A patient of up to 135 kg hangs from this piece, so treat it as safety-critical. It joins two harness straps to the overhead tube of a gait trainer.

The tube is 304 stainless, 38.1 mm in diameter, and runs straight from side to side for 35 mm each way from the middle plane. Take its centre as datum. The straps are 50 mm webbing, 2 mm thick. Each comes up from one side of the patient, passes over the hanger and goes down the other side. They bear 45 mm below the datum, centred 19 and 77 mm behind it, and lead down with a 3° rearward lean. Their ends are unhooked below, so they can be threaded through.

Total load is 1,350 N, and a badly adjusted harness may put all of it on one strap. Wiped with disinfectant. 50 a year.

Both straps cross the middle plane, so one upright plate in that plane can carry them. It is laser-cut from 304, which welds to the tube and needs no paint that webbing would rub off. A half-round notch of 38.3 mm in the top edge seats the tube for welding.

Each strap gets a 52 × 8 mm slot, 2 mm wider than the webbing and turned 3° to its lean, so the strap bears across its full width. The plate is 6.35 mm thick, and the webbing folds over that thickness. Edges left square from the laser can cut the webbing under a patient's weight, so both edges of each slot are rounded to 2.9 mm and polished smooth. The radius runs all round the slot, because the strap's sides can rub on its ends, and the 5.9 mm web between the slots has room for no more.

The bar under each slot is the critical section, at least 10.6 mm deep. With the whole load on one strap, and no stiffness counted at the bar's ends, it would bend at 1,350 × 52 / 8 / 119 mm³ = 74 MPa with square edges. The 2.9 mm radii leave it 98 mm³ and bring that to 90 MPa, still under half of the 205 MPa at which 304 yields. The web between the slots, 30.4 mm² once rounded, would carry at most 1,350 / 30.4 = 44 MPa. The outer corners are rounded to 3 mm.

The model, in build123d:

```python
"""Strap hanger: x forward, y up, z = 0 in the middle plane.

The origin is the patient's hip axis; the tube's centre, the brief's datum, lies at BOW_TIP.
"""

from build123d import *

PLATE = 6.35
BOW_D = 38.1
BOW_TIP = (145, 1140)
STRAP_W = 50
STRAP_X = (68, 126)
SLOT_Y = 1095
STRAP_RAKE = 3
EDGE_R = 2.9  # polished smooth; two of them must fit on the 5.9 web between the slots


x, y = BOW_TIP
with BuildPart() as part:
    with BuildSketch():
        Polygon((32, SLOT_Y - 12), (x + 24, SLOT_Y - 12), (x + 24, y), (x - 45, y), (32, SLOT_Y + 22), align=None)
        fillet(vertices(), 3)
        with Locations(BOW_TIP):
            Circle(BOW_D / 2 + 0.1, mode=Mode.SUBTRACT)
        with Locations([Pos(strap, SLOT_Y) * Rot(0, 0, -STRAP_RAKE) * Pos(0, 4) for strap in STRAP_X]):
            RectangleRounded(STRAP_W + 2, 8, 1, mode=Mode.SUBTRACT)
    extrude(amount=PLATE / 2, both=True)
    slots = [slot for face in part.faces().filter_by(Axis.Z) for slot in face.inner_wires()]
    fillet([edge for slot in slots for edge in slot.edges()], EDGE_R)  # square edges would cut the webbing

result = part.part
```
